When a child lets go of the stick, a toy car's steering must return to straight by spring force alone. The spring sits on a plastic post, 4.8 mm across, that rises 5.25 mm from the housing's floor to the underside of a motor. Behind the post's axis, 8 mm away, stands a round trim stud 5.2 mm across; 13 to 15 mm away hangs a 5.2 mm wide peg of the steering rack, which moves 3.4 mm to either side. Stud and peg are in line at centre. The rack needs at least 1.5 N close to centre, to turn the tyres and the unpowered motor, and no more than 2.5 N at its ends, or the motor has too little left to turn the tyres. Dust and some damp get in. One per car, 200,000 a year.

A hairpin torsion spring does this without play: both legs embrace stud and peg, and whichever way the rack moves, it takes one leg along while the stud holds the other.

The wire is 0.7 mm spring steel in 3.5 coils of 5.8 mm mean diameter, so it clears the post by 0.15 mm a side and its legs lie 5.1 mm apart. The coils take about 3.5 mm of the 5.25 mm height. The legs are 16 mm long and reach past the peg.

It is wound 40° further than it sits. With 3.9 working coils, legs included, the rate is 206,000 x 0.7⁴ / (64 x 5.8 x 3.9) = 34 N mm/rad. That gives 34 x 0.70 / 14 = 1.7 N at centre and about 2.3 N at full lock, where the wire sees some 950 N/mm². Zinc plating keeps rust off, and baking afterwards drives out the hydrogen that would make the wire brittle.

CAD program (build123d, mm):

```python
"""Centring spring. A hairpin on its post: both legs point to -x."""

from math import radians, tan
from build123d import *

BACK = (-1, 0, 0)
LEAST_DRAFT = 0.7


def cones(places, way, d, length, draft=LEAST_DRAFT, tip=None):
    tip = d - 2 * length * tan(radians(draft)) if tip is None else tip
    planes = [Plane(place, z_dir=way) for place in places]
    return [Solid.make_cone(d / 2, tip / 2, length, p) if tip != d else Solid.make_cylinder(d / 2, length, p) for p in planes]


def posts(places, way, d, length, draft=LEAST_DRAFT, tip=None, mode=Mode.ADD):
    """Round bosses, pegs or holes that narrow along way."""
    return add(cones(places, way, d, length, draft, tip), mode=mode)


CENTRING_R = 2.9
CENTRING_WIRE = 0.7
CENTRING_COILS = 3.5
CENTRING_PITCH = 0.8
CENTRING_LEG = 16

coil = Edge.make_helix(CENTRING_PITCH, CENTRING_PITCH * CENTRING_COILS, CENTRING_R).rotate(Axis.Z, -90)
with BuildPart() as spring:
    with BuildSketch(Plane(coil @ 0, z_dir=coil % 0)):
        Circle(CENTRING_WIRE / 2)
    sweep(path=coil, is_frenet=True)
    for end in (coil @ 0, coil @ 1):
        posts([end + Vector(0.15, 0, 0)], BACK, CENTRING_WIRE - 0.02, CENTRING_LEG + 0.15, draft=0)

result = spring.part
```
